Between the chest and the right arm of a small robot sits a link that holds the servo that turns it and carries the arm on the spline of a second, each stalling at 0.22 N m; 20 a year are needed. Take the roll axis as datum, x outward, y back, z up, in mm. The roll servo, 22.8 x 12.2 x 28.5, has its case bottom at y 12, output backward on the axis and long end outward, and the chest's fork leaves y 7.3 to 41 for it. The servo's far tab has its underside at y 29.6 and its screw at x 19.4. The fork's front arm turns on a 3 mm sleeve, 2 mm long, which a 2 x 6 mm screw on the roll axis clamps to the link. The arm swings about an axis along x at y 16.4, z -26, from 40 degrees back to 128 forward; the arm's servo and holder fill x -5.4 to 27.5, are 15.4 wide, and have a 4.8 mm spline outside and a 3 mm pivot sleeve inside.

Two axes at right angles pass 26 mm apart here, so the piece is a servo cradle with a fork hanging from it. The cradle has a 4.4 mm floor, two lips and a post for the far tab. Its lower lip is raised to 11 mm, where it runs into the fork's base.

The fork's outer arm is 5 mm thick and clamps the arm servo's spline together with a cap. Beside the cap 6.8 mm of depth is left, and 3.4 mm of width at a screw's pilot, so stall gives 220 / (3.4 x 6.8² / 6) = 8.4 MPa. The inner arm is 2.5 mm and turns on the sleeve. I print the link in ABS on its side, so that these arms bend along the layers, and drill the pivot eye.

When the arm folds to 128 degrees its flank comes within 0.6 mm of the base's front edge. A 1.5 mm bevel there opens the gap to 1.5 mm; the link's nearest point is then the lower front edge of the cradle's floor, at 1.3 mm. Floor and post are hollow behind the servo, with skins of about 1.5 mm, to save weight.

The part in build123d (millimetres):

```python
"""Right shoulder link, drawn as the left one with x outward and then mirrored: in the result outward is -x."""

import math
from functools import cache
from build123d import *

X, Y, Z = Vector(1, 0, 0), Vector(0, 1, 0), Vector(0, 0, 1)
CUT = Mode.SUBTRACT
HERE = Location()
FAR = 200  # past every face of a piece


def seat(origin, z, x=None):
    """A place: z is a servo's output, or the way that a screw's head faces."""
    return Plane(origin=origin, z_dir=z, x_dir=x or (Y if abs(z.X) > 0.9 else X - z * z.X)).location


def both(half):
    return (-half, half)


PILOT, CLEAR, HEAD_ROOM, LEAD_IN = 1.6, 2.2, 4.4, 0.3  # for 2 mm thread-forming screws, each 4 mm or more in its pilot
EYE_BORE = 3.1
END_FLOAT = 0.1
SLEEVES = IDLER_SLEEVE, ROD_SLEEVE, LUG_SLEEVE, FIN_SLEEVE, LONG_SLEEVE = 2, 3, 3.5, 4.5, 5.5
BREAK = 0.8  # radius of outside corners
CASE_X = (-6, 16.8)
CASE_HALF = 6.1
TAB_Z = (17.6, 20)
TAB_HOLES = (-8.6, 19.4)
SPLINE_D = 4.8
SPLINE_Z = (26, 32.4)
SPLINE_THREAD = 2.5
SERVO_FIT, CRADLE_HALF, CRADLE_FLOOR, CRADLE_LIP, CRADLE_END = 0.15, 7.7, 4.4, 4, 23
POCKET_HALF, POCKET_START, POCKET_TOP, BOX_SKIN = 4.6, 3.5, 10, 1.6  # under and beyond the servo
HORN_Z, IDLER_Z, ARM_HALF = (29, 34), (-7.2, -4.7), 7
CLAMP_SLIT, CLAMP_PITCH, CLAMP_Z = 0.4, 8.4, 31.5
TAB_SCREW = seat((TAB_HOLES[1], 0, TAB_Z[1]), Z)
IDLER_SCREW = seat((0, 0, -CRADLE_FLOOR - IDLER_SLEEVE), -Z)
IDLER_SINK = IDLER_SCREW.position.Z + END_FLOAT - IDLER_Z[0]
CLAMP_SCREWS = [seat((ARM_HALF, y, CLAMP_Z), X) for y in both(CLAMP_PITCH / 2)]  # the cap lies toward +x
ROLL_SEAT = seat((0, 12, 0), Y, X)
ARM_SEAT = seat((-1, 16.4, -26), X, -Z)
ARM_HORN = ARM_SEAT * Rot(0, 0, 90)
SHOULDER_BASE, SHOULDER_HOLES = (-19, -16), [(16, z) for z in both(4.5)]


def block(x, y, z, at=HERE, mode=Mode.ADD):
    with Locations(at * Pos(sum(x) / 2, sum(y) / 2, sum(z) / 2)):
        Box(abs(x[1] - x[0]), abs(y[1] - y[0]), abs(z[1] - z[0]), mode=mode)


def across(axis, start, at):
    """The sketch plane across an axis, at start along it."""
    return Plane(at * {"x": Plane.YZ.offset(start), "y": Plane.XZ.offset(-start), "z": Plane.XY.offset(start)}[axis].location)


def prism(axis, outline, span, at=HERE, mode=Mode.ADD):
    """An outline of (u, v) or (u, v, corner radius), extruded along an axis."""
    plane = across(axis, max(span) if axis == "y" else min(span), at)
    with BuildSketch(plane) as sketch:
        with BuildLine():
            Polyline(*[p[:2] for p in outline], close=True)
        make_face()
        for u, v, radius in (p for p in outline if len(p) == 3):
            fillet(sketch.vertices().sort_by_distance((u, v, 0))[0], radius)
    extrude(sketch.sketch, amount=abs(span[1] - span[0]), dir=plane.z_dir, mode=mode)


def rod(axis, centre, d, span, at=HERE, mode=Mode.ADD):
    with Locations(across(axis, sum(span) / 2, at).location * Pos(*centre)):
        Cylinder(d / 2, abs(span[1] - span[0]), mode=mode)


def holes(places, d, start, end):
    """Holes down from each place, between two depths."""
    with Locations(*[p * Pos(0, 0, -(start + end) / 2) for p in places]):
        Cylinder(d / 2, end - start, mode=CUT)


def pilots(screws, grip, length):
    """Pilot holes with a lead-in, for screws that pass through grip first."""
    holes(screws, PILOT, grip, length + 0.8)
    with Locations(*[p * Pos(0, 0, -grip - LEAD_IN / 2) for p in screws]):
        Cone(PILOT / 2, PILOT / 2 + LEAD_IN, LEAD_IN, mode=CUT)


def servo_pocket(at, near=-FAR / 10):
    """Room for a servo, open at its lead's end, with the pilot for its tab screw."""
    half = CASE_HALF + SERVO_FIT
    end, top = CASE_X[1] + SERVO_FIT, TAB_Z[0]
    prism("y", [(near, 0), (end, 0), (end, top - LEAD_IN), (end + LEAD_IN, top), (near, top)], both(half), at, CUT)
    pilots([at * TAB_SCREW], TAB_Z[1] - TAB_Z[0], 8)


def idler_pilot(at):
    pilots([at * IDLER_SCREW], IDLER_SLEEVE, 6)


def idler_hole(at):
    """Turns on the sleeve of the idler screw, whose head lies in a spot face."""
    rod("z", (0, 0), EYE_BORE, IDLER_Z, at, CUT)
    rod("z", (0, 0), HEAD_ROOM, (IDLER_Z[0], IDLER_Z[0] + IDLER_SINK), at, CUT)


def cradle(at, end=CRADLE_END):
    """Floor, two lips with a lead-in, and the post that carries a servo's far tab."""
    half, lip, mouth = CRADLE_HALF, CRADLE_LIP, CASE_HALF + SERVO_FIT + LEAD_IN
    prism("z", [(-half, -half, half - 0.2), (end, -half), (end, half), (-half, half, half - 0.2)], (-CRADLE_FLOOR, lip), at)
    block((CASE_X[1], end), both(half), (0, TAB_Z[0]), at)
    block((-half, -4), both(half), (0, lip), at, CUT)
    servo_pocket(at, -half)
    prism("x", [(-mouth, lip), (mouth, lip), (mouth - LEAD_IN, lip - LEAD_IN), (LEAD_IN - mouth, lip - LEAD_IN)], (-half, CASE_X[1]), at, CUT)
    idler_pilot(at)


def wide_pocket(at, end=CRADLE_END - BOX_SKIN, floor=BOX_SKIN - CRADLE_FLOOR):
    """Hollows a cradle's floor and post behind the servo, from lip to lip, under a roof that narrows to a short bridge"""
    half = CASE_HALF + SERVO_FIT
    side = [(half, floor), (half, POCKET_TOP - half + POCKET_HALF), (POCKET_HALF, POCKET_TOP)]
    prism("x", [(s * y, z) for s in (1, -1) for y, z in side[::s]], (POCKET_START, end), at, CUT)


def spline_socket(at):
    """For the 4.8 mm servo spline and its M2.5 centre screw."""
    rod("z", (0, 0), SPLINE_D, (HORN_Z[0], SPLINE_Z[1]), at, CUT)
    rod("z", (0, 0), SPLINE_THREAD + 0.3, HORN_Z, at, CUT)
    with Locations(at * Pos(0, 0, HORN_Z[0] + LEAD_IN / 2)):
        Cone(SPLINE_D / 2 + LEAD_IN, SPLINE_D / 2, LEAD_IN, mode=CUT)


def clamp_seat(at):
    """The fixed half of a split clamp: the cap's notch, half the socket and two pilots."""
    block((-CLAMP_SLIT / 2, ARM_HALF + 1), both(ARM_HALF + 0.2), HORN_Z, at, CUT)
    spline_socket(at)
    pilots([at * p for p in CLAMP_SCREWS], ARM_HALF + CLAMP_SLIT / 2, 2 * ARM_HALF)


def idler_arm(at, reach):
    """The thin arm of a U, from its round end to x = reach."""
    way = math.copysign(ARM_HALF, reach)
    prism("z", [(-way, -ARM_HALF, 5), (reach, -ARM_HALF), (reach, ARM_HALF), (-way, ARM_HALF, 5)], IDLER_Z, at)
    idler_hole(at)


def u_bracket(at, base):
    """A U round a servo: its base lies between two values of x."""
    outer, inner = max(base, key=abs), min(base, key=abs)
    end = -math.copysign(ARM_HALF, outer)
    prism("y", [(outer, IDLER_Z[0], BREAK), (outer, HORN_Z[1], BREAK), (end, HORN_Z[1], BREAK), (end, HORN_Z[0]), (inner, HORN_Z[0]), (inner, IDLER_Z[0])], both(ARM_HALF), at)
    idler_arm(at, inner)


@cache
def make_left_shoulder_link():
    with BuildPart() as piece:
        u_bracket(ARM_SEAT, SHOULDER_BASE)
        cradle(ROLL_SEAT)
        block((-4, CASE_X[1]), (CASE_HALF + SERVO_FIT, CRADLE_HALF), (0, 11), ROLL_SEAT)
        wide_pocket(ROLL_SEAT)
        clamp_seat(ARM_HORN)
        # the base's front edge makes way for the folded arm
        prism("z", [(SHOULDER_BASE[1], -ARM_HALF), (SHOULDER_BASE[1], 1.5 - ARM_HALF), (SHOULDER_BASE[1] - 1.5, -ARM_HALF)], (IDLER_Z[1], HORN_Z[0]), ARM_SEAT, CUT)
        holes([ROLL_SEAT * seat((x, y, -CRADLE_FLOOR), -Z) for x, y in SHOULDER_HOLES], CLEAR, 0, CRADLE_FLOOR)
    return piece.part


left = make_left_shoulder_link()

with BuildPart() as piece:
    add(left)
    mirror(about=Plane.YZ, mode=Mode.REPLACE)

result = piece.part
```
